- The middle shaft of a two-stage gearbox in a small cart drive.
- Datum: the outer face of the front bearing.
- Two 608 bearings (8 mm bore, inner ring 12.5 mm outside): 0 to 7 and 27.7 to 34.7 mm. A 0.2 mm shim lies inside the second.
- Driven gear: 63 teeth, module 1, 15.74° left hand, shift -0.3, at 40 mm centres, from 8.5 to 18.5. The ratio is 4.5.
- Driving gear: 10 mm bore, 7 mm wide, from 19.5, without a key. It brings up to 5.7 N m, and its helix is right hand.
- The housing leaves room from -2 to 35.4 mm.
- 750 rpm, both ways, in grease.
- Quantity: 2,000 a year.

Sixty-three teeth at 4.5:1 leave fourteen for this shaft, with a root of only 12.6 mm, so the teeth are cut in the shaft itself. It is 16MnCr5, turned, hobbed, case-hardened and ground on the seats.

The teeth run 11.7 mm, a little past the mating gear at both ends, and their rear end is the stop for the driving gear. That gear sits on 10.03 mm: the 0.03 mm press fit holds about 36 N m at a friction of 0.12, six times the need. In front, an 11 mm collar meets the bearing's inner ring and nothing else.

Both gears on the shaft are right hand. One is driven and one drives, so their thrusts oppose: 220 - 49 = 171 N is left for a bearing.

The journals carry no torque. About 495 N at the front bearing, 3.5 mm from the shoulder, bends its 8 mm journal at 34 MPa.

The part in build123d (millimetres):

```python
"""Lay shaft. The brief's datum, the outer face of the front bearing, is at z = 55 here."""

import math
from functools import cache
from build123d import *

PRESS = 0.03  # interference of a gear on its seat
SMALL_FIT = 0.008
BACKLASH = 0.05
BEARINGS = {"608": (8, 22, 7, 12.5), "6001": (12, 28, 8, 17.1), "6004": (20, 42, 12, 27.0), "6205": (25, 52, 15, 33.6)}  # bore, outside, width, inner ring
SHIFT = 0.3
CENTRES = 40.0  # two helical stages, reverted
OUT_MODULE, OUT_TEETH, LAY_TEETH = 1.0, 63, 14
OUT_HELIX = math.degrees(math.acos(OUT_MODULE * (OUT_TEETH + LAY_TEETH) / 2 / CENTRES))
OUT_Z = (63.5, 73.5)
LAY_Z = (62.8, 74.5)
LAY_SEAT = 10.0
LAY_COLLAR = 11.0
LAY_BEARING_Z = (55.0, 82.5)


def polar(r, angle, centre=(0.0, 0.0)):
    return (centre[0] + r * math.cos(math.radians(angle)), centre[1] + r * math.sin(math.radians(angle)))


def trace(corners, closed=True):
    """Lines and arcs (start, end, centre or None) through corners (a, b) or (a, b, radius)."""
    stops = []
    for i, corner in enumerate(corners):
        here = Vector(*corner[:2])
        if len(corner) == 2 or not closed and i in (0, len(corners) - 1):
            stops.append((here, here, None))
            continue
        back, on = ((Vector(*corners[k % len(corners)][:2]) - here).normalized() for k in (i - 1, i + 1))
        half = math.radians(back.get_angle(on)) / 2
        leg = corner[2] / math.tan(half)
        stops.append((here + back * leg, here + on * leg, here + (back + on).normalized() * (corner[2] / math.sin(half))))
    path = []
    for i, stop in enumerate(stops):
        if stop[2] is not None:
            path.append(stop)
        if closed or i + 1 < len(stops):
            path.append((stop[1], stops[(i + 1) % len(stops)][0], None))
    return path


def outline(corners, plane=Plane.XY):
    """A closed sketch through corners, rounded where they name a radius."""
    with BuildSketch(plane) as sketch:
        with BuildLine():
            for start, end, centre in trace(corners):
                if centre is None:
                    Line(start, end)
                else:
                    ThreePointArc(start, centre + (start + end - centre * 2).normalized() * (start - centre).length, end)
        make_face()
    return sketch.sketch


def section(corners):
    """Half of a round piece's section, as (radius, z)."""
    return outline(corners, Plane.XZ)


@cache
def peg(r0, r1, z0, z1):
    """A boss or a cored hole on the z axis."""
    with BuildPart() as part:
        revolve(section([(0, z0), (r0, z0), (r1, z1), (0, z1)]), Axis.Z)
    return part.part


def tip_radius(module, teeth, helix, shift=0.0):
    return module * (teeth / 2 / math.cos(math.radians(helix)) + 1 + shift)


def lead(module, teeth, helix):
    """How far a tooth advances in one turn; negative for a left hand."""
    return math.pi * module * teeth / math.sin(math.radians(helix))


def toothed(module, teeth, helix, shift, span, mesh_z, bore, backlash=BACKLASH):
    """An involute helical rim over span, with a tooth on +x at mesh_z."""
    slant = math.cos(math.radians(helix))
    pressure = math.atan(math.tan(math.radians(20)) / slant)
    pitch_r, tip = module * teeth / 2 / slant, tip_radius(module, teeth, helix, shift)
    base, root = pitch_r * math.cos(pressure), tip - 2.25 * module
    involute = lambda a: math.tan(a) - a
    at_base = (math.pi / 2 + 2 * shift * math.tan(math.radians(20))) / teeth - backlash / 2 / pitch_r + involute(pressure)
    half = lambda r: math.degrees(at_base - involute(math.acos(min(base / r, 1))))
    radii = [root + (tip - root) * k / 5 for k in range(6)]
    twist = 360 / lead(module, teeth, helix)
    with BuildSketch(Plane.XY.offset(span[0])) as face:
        with BuildLine():
            for k in range(teeth):
                a = 360 * k / teeth + twist * (span[0] - mesh_z)
                Spline([polar(r, a - half(r)) for r in radii])
                ThreePointArc(polar(tip, a - half(tip)), polar(tip, a), polar(tip, a + half(tip)))
                Spline([polar(r, a + half(r)) for r in reversed(radii)])
                ThreePointArc(polar(root, a + half(root)), polar(root, a + 180 / teeth), polar(root, a + 360 / teeth - half(root)))
        make_face()
    width = span[1] - span[0]
    with BuildPart() as part:
        add(Solid.extrude_linear_with_rotation(face.sketch.face(), (0, 0, span[0]), (0, 0, width), twist * width))
        if bore:
            add(peg(bore / 2, bore / 2, span[0] - 1, span[1] + 1), mode=Mode.SUBTRACT)
    return part.part


def lay_shaft_ends():
    """The outside before the teeth, and behind them."""
    journal, seat, width = (BEARINGS["608"][0] + SMALL_FIT) / 2, (LAY_SEAT + PRESS) / 2, BEARINGS["608"][2]
    front, rear = LAY_BEARING_Z
    return ([(journal - 0.4, front), (journal, front + 0.6), (journal, front + width), (LAY_COLLAR / 2, front + width), (LAY_COLLAR / 2, LAY_Z[0])],
            [(seat, LAY_Z[1]), (seat, rear - 0.6), (seat - 0.3, rear), (journal, rear), (journal, rear + width - 0.6), (journal - 0.4, rear + width)])


with BuildPart() as part:
    add(toothed(OUT_MODULE, LAY_TEETH, OUT_HELIX, SHIFT, LAY_Z, sum(OUT_Z) / 2, 0))
    for side in lay_shaft_ends():
        revolve(section([(0, side[0][1]), *side, (0, side[-1][1])]), Axis.Z)

result = part.part
```
